- Upper end of a hanging square post, which slips over a round plug and is bolted to it.
- Datum: the plug's shoulder, facing down, against which this part's top end seats.
- Plug: 51.94 mm diameter, 70 mm long. Two 11 mm cross holes for M10 bolts lie 23 and 47 mm below the shoulder, at right angles to each other.
- Post below: 60 mm square tube with 5 mm walls, 645 mm long. It ends 190 mm below the shoulder and is joined for good.
- The post is too tall to stand on the milling machine.
- A hose clip sits on one side, centred 135 mm below the shoulder, with two M4 screws 60 mm apart.
- Load: 1.7 kN hanging, and a 150 N sideways push 1.09 m down.
- Sixty a year, for indoor machines.

The fit on the plug has to be bored, and the full post won't go on the mill. A short length of the same 60 x 60 x 5 tube does, so the wall carries on unbroken into the post. I use S355, sawn to 190 mm.

The tube is nominally 50 mm inside. Boring it to 52 mm cleans up the tube's tolerance and its seam, and cuts a strip about 14 mm wide in each wall. The plug bears on those four strips with 0.06 mm of play, and 4 mm of wall remains.

The bore is 75 mm deep, 5 mm past the plug. That leaves 115 mm down to the butt weld, so its heat doesn't spoil the fit.

The cross holes are 11 mm. If one bolt took the whole 1.7 kN, the bearing pressure would be 1,700 / (2 x 4 x 10) = 21 MPa. The clip's two M4 threads go straight into the wall.

The model, in build123d:

```python
"""Post socket. z = 0 is the end that is welded to the post; the top end, at z = 190, meets the plug's shoulder."""

from collections import namedtuple
from build123d import *

CLEAR = {4: 4.5, 5: 5.5, 6: 6.6, 8: 9, 10: 11, 12: 13.5, 16: 17.5, 20: 24}
CLIP_SCREW = 30
CROSS_BOLTS = (23, 47)
SOCKET_D = 52
SOCKET_L, SOCKET_DEPTH = 190, 75  # the post is taller than the mill, so its bored end is welded on, far below the bore
POST = 60
POST_WALL = 5
POST_L = 835
POST_CLIP = 700
HANGING = (Align.CENTER, Align.CENTER, Align.MAX)


def both_ways(angles):
    return [way * a for a in angles for way in (1, -1)]


def facing(origin, normal, x_dir=None):
    """A place whose z axis is the normal."""
    return Plane(origin, x_dir=x_dir, z_dir=normal).location


Threads = namedtuple("Threads", "size depth places")


def pierced(d, depth, places):
    """Holes of one depth, each going down its place's z axis."""
    with Locations(*places):
        Cylinder(d / 2, depth, align=HANGING, mode=Mode.SUBTRACT)


def box_section(width, height, wall):
    """Cold-formed hollow section, across x."""
    with BuildSketch(Plane.YZ) as sketch:
        RectangleRounded(width, height, 2 * wall)
        RectangleRounded(width - 2 * wall, height - 2 * wall, wall, mode=Mode.SUBTRACT)
    return sketch.sketch


def cross_bolts(top, out):
    """The two bolts through post and plug, below the post's top."""
    return [facing((0, -out, top - CROSS_BOLTS[0]), (0, -1, 0)), facing((-out, 0, top - CROSS_BOLTS[1]), (-1, 0, 0))]


POST_CLIP_THREADS = Threads(4, POST_WALL, [facing((-POST / 2, 0, POST_CLIP - POST_L + SOCKET_L + side), (-1, 0, 0))
                                           for side in both_ways([CLIP_SCREW])])


def post_tube(length):
    extrude(box_section(POST, POST, POST_WALL).moved(Rot(0, -90, 0)), amount=length, dir=(0, 0, 1))


with BuildPart() as part:
    post_tube(SOCKET_L)
    pierced(SOCKET_D, SOCKET_DEPTH, [(0, 0, SOCKET_L)])
    pierced(CLEAR[10], POST, cross_bolts(SOCKET_L, POST / 2))
    pierced(*POST_CLIP_THREADS)

result = part.part
```
